- Holds a condenser lens in a filter beam. One unit stands before a 20 W halogen lamp, the other before a detector.
- Datum: beam axis, and the face that meets the filter housing.
- Lens: 20 diameter, 6.5 thick, flat side 6 mm from the datum face.
- Base plate 41 below the beam; M3 screws come up 16 to each side of it, 10 from the datum face. Deck 83 above the base plate.
- Detector: on the far face, with M3 screws 22 above and below the beam.
- Lamp bracket: on the side face, flush with the filter housing's front 24 from the beam. M3 screws 18 above and below the beam, 7 from the datum face.
- Stray light must be absorbed.
- Needed: 800 a year, two per instrument.

Lamp and detector ask for different screws but the same lens at the same height. One block with both sets of threads serves both places.

It is milled from aluminium 6061-T6, which carries the lamp's heat down to the base plate, and black anodised against stray light. The block is 48 mm wide, so its side is flush with the filter housing, and 20 mm along the beam. It is 77 mm high, 6 mm under the deck.

The lens drops into a 20.1 mm bore, 14 mm deep from the far face. It rests on a ledge about 1.5 mm wide around a 17 mm opening, which puts its flat side 6 mm from the datum face. The bore is deeper than the lens, so the detector can screw flat over it. Adhesive holds the lens.

The M3 threads are 8 mm deep, or 9 mm in the foot.

The part in CadQuery (millimetres):

```python
"""Condenser."""

import cadquery as cq

SIDES = (-1, 1)
FILTER_R = 16
BAY_HALF = 41
AXLE_Y = 40
EAR = 22
CONDENSER_T = 20
LAMP_SCREW = (18, 7)

BEAM_Y = AXLE_Y - FILTER_R
CONDENSER_FEET = [(s * 16, CONDENSER_T / 2) for s in SIDES]

block = (
    cq.Workplane("XY", origin=(0, -BAY_HALF, 0))
    .box(2 * BEAM_Y, BAY_HALF + 36, CONDENSER_T, centered=(True, False, False))
    .faces(">Z").workplane(origin=(0, 0, 0))
    .cboreHole(17, 20.1, 14)
    .faces(">Z").workplane(origin=(0, 0, 0))
    .pushPoints([(0, s * EAR) for s in SIDES])
    .hole(3, 8)
    .faces("<Y").workplane(origin=(0, 0, 0))
    .pushPoints(CONDENSER_FEET)
    .hole(3, 9)
    .faces(">X").workplane(origin=(0, 0, 0))
    .pushPoints([(s * LAMP_SCREW[0], LAMP_SCREW[1]) for s in SIDES])
    .hole(3, 8)
)

result = block
```
